Users of a microscope drop a coloured glass into the light under the condenser, or swing it aside. Design the swinging holder. Measure from the light's axis, and down from the seat that the holder turns against.

- Filter: 32 mm across, 2 mm thick, laid in from above and changed without tools.
- Pivot: 27 mm from the axis, a shoulder screw 4 mm thick and 4 mm long. A wave washer of 0.6 mm working height shares that length and presses with 10 N.
- Stop: a fixed 3 mm peg, 5.8 mm beyond the pivot as seen from the light, reaching 2.4 mm down. It must end a 90° swing both ways. Seen from above, the holder swings out anticlockwise; the other way it would strike the condenser's fork.
- Above, the iris case is 1.8 mm over the seat. Where the holder swings out, the tip of the iris lever hangs lower, to 0.4 mm over the seat.
- Below, within 20 mm of the axis, the lamp can come to 3.9 mm.
- Leave at least 28 mm clear for light.
- A fingertip moves it. 5 to 40 °C, wiped with 70% ethanol.
- Make 20,000 a year.

Height decides this part. The pivot leaves 4 - 0.6 = 3.4 mm, and the lamp allows 3.9, so the holder is 3.4 mm thick overall and keeps 0.5 mm off the lamp.

That height divides into a 2.2 mm recess for the glass and a 1.2 mm ledge under it. The filter lies 0.2 mm below the rim and its own weight keeps it there. The recess is 32.3 mm across at its floor, and the ledge leaves 29 mm clear for light.

It is moulded in black ABS, which adds little stray light and needs no machining. The ring's outside tapers from 38 to 36.5 mm and most other walls have draft, so it leaves a simple mould that parts at the top face.

The pivot boss is 13.4 mm across. A notch in it, open to the outside, straddles the peg and gives both ends of the 90° swing, so no other stop is needed. About 2 mm of plastic remains round the screw. Opposite the pivot, a tab 4 mm wide sticks out 3.5 mm for the fingertip.

The part in build123d (millimetres):

```python
"""Filter holder. The light's axis is the z axis, z points up, and the seat that the holder turns against is at z = 95.4."""

from math import cos, radians, sin, tan
from build123d import *

def tand(angle):
    return tan(radians(angle))


def polar(r, angle, *z):
    return (r * cos(radians(angle)), r * sin(radians(angle)), *z)


FILTER_PIVOT, FILTER_Z, FILTER_TOP = (0, 27), 92, 95.4
ADD = Mode.ADD
CUT = Mode.SUBTRACT


def rect(u0, u1, v0, v1, r=0):
    return [(u0, v0, r), (u1, v0, r), (u1, v1, r), (u0, v1, r)]


def outline(corners):
    """A sketch through corners (u, v) or (u, v, radius)."""
    clockwise = sum((b[0] - a[0]) * (b[1] + a[1]) for a, b in zip(corners, [*corners[1:], corners[0]])) > 0
    with BuildSketch() as sketch:
        Polygon(*[c[:2] for c in corners[::-1 if clockwise else 1]], align=None)
        for u, v, *r in corners:
            if r and r[0]:
                fillet(sketch.vertices().sort_by_distance((u, v, 0))[0], r[0])
    return sketch.face()


def pad(shape, start, end, draft=0, on=Plane.XY, mode=ADD, inset=0):
    """Extrudes corners or a face from start to end above a plane; it narrows by draft on the way."""
    face = shape if isinstance(shape, Face) else outline(shape)
    face = on.offset(start).location * (Face(face.outer_wire().offset_2d(-inset)) if inset else face)
    way = on.z_dir * (1 if end > start else -1)
    extrude(face if face.normal_at().dot(way) > 0 else -face, abs(end - start), taper=draft, mode=mode)


def section(profile, on):
    """Corners (diameter, z) or (diameter, z, radius), as a sketch beside the plane's normal."""
    return on.location * Plane.XZ.location * outline([(d / 2, *rest) for d, *rest in profile])


def turned(*profile, on=Plane.XY, mode=ADD):
    revolve(section(profile, on), Axis(on.origin, on.z_dir), mode=mode)


def boss(spots, d, start, end, draft=0, on=Plane.XY, mode=ADD):
    """Round bosses or cored holes of diameter d at start, which narrow by draft toward end."""
    pin = Solid.revolve(section([(0, start), (d, start), (d - 2 * abs(end - start) * tand(draft), end), (0, end)], Plane.XY), 360, Axis.Z)
    add([on.location * Pos(u, v) * pin for u, v in spots], mode=mode)


with BuildPart() as holder:
    top = FILTER_TOP
    turned((29, FILTER_Z), (36.5, FILTER_Z), (38, top), (32.4, top), (32.3, top - 2.2), (29, top - 2.2))
    pad(rect(-3.5, 3.5, 17, FILTER_PIVOT[1]), top, FILTER_Z, 1)
    boss([FILTER_PIVOT], 13.4, top, FILTER_Z, 1)
    notch = [Vector(FILTER_PIVOT) + polar(r, a) for r, a in ((4.2, 111), (9, 99.6), (11, 45), (9, -9.6), (4.2, -21), *[(4.2, a) for a in (12, 45, 78)])]
    pad([(p.X, p.Y) for p in notch], FILTER_Z, top, 0.6, mode=CUT)
    boss([FILTER_PIVOT], 4.25, FILTER_Z, top, 0.6, mode=CUT)
    pad(rect(-2, 2, -22.5, -17.5, 1), top, top - 2, 1)  # finger tab

result = holder.part
```
